Water jets must not follow a 17 mm cable into a charging plug that lives outdoors from -30 to +50 °C, and the cable must not kink where it comes out. The seal sits in a tapered seat, 24 mm across at its floor and 26.4 mm at its mouth, 11 mm further back. A nut presses on it from behind: its cone narrows from 27.4 to 23.4 mm between 2 and 4.5 mm beyond the mouth, and it ends 8 mm beyond, with 2 mm of travel left. 50,000 a year.

EPDM stands up to sun, ozone and frost, and it can both seal and bend, so one piece does both jobs.

The bush fits the seat at its floor and grows to 27.4 mm at the mouth, 0.5 mm too large all round. Its bore shrinks there to 16 mm, 0.5 mm too small all round. A 5.7 mm wall is thus squeezed into 4.7 mm, or 18%, before the nut adds its push. The shoulder behind slopes as the nut's cone does, so tightening drives the rubber inwards on to the jacket.

From there a tail runs on to 35 mm beyond the mouth, 27 mm out of the nut. It thins from 23 to 20 mm outside, so the support fades and the bend is spread. Towards its end the bore opens by 0.2 mm all round. The piece is compression moulded, parted at its widest line.

CAD program (build123d, mm):

```python
"""Cable seal. A bush that the nut's cone squeezes against the seat's floor and on to the jacket; its boot eases the cable's bend"""

from build123d import *

PLAY = 0.2
CABLE_D = 17
CABLE_R = CABLE_D / 2
GLAND_LENGTH = 11
SEAT_R = 13.2
SEAT_TAPER = 1.2
SQUEEZE = 0.5
TAKE_UP = 2
NUT_CONE = 4.5
NUT_END = 8
BOOT_R = 11.5
BOOT_END_R = 10
BOOT_LENGTH = 35

with BuildPart() as seal:
    with BuildSketch(Plane.XZ):
        Polygon((CABLE_R, -GLAND_LENGTH), (SEAT_R - SEAT_TAPER, -GLAND_LENGTH), (SEAT_R + SQUEEZE, 0), (SEAT_R, TAKE_UP + 1.5),
                (BOOT_R, NUT_CONE + 1), (BOOT_END_R, BOOT_LENGTH), (CABLE_R + PLAY, BOOT_LENGTH), (CABLE_R, NUT_END),
                (CABLE_R - SQUEEZE, 0), align=None)
    revolve(axis=Axis.Z)

result = seal.part
```
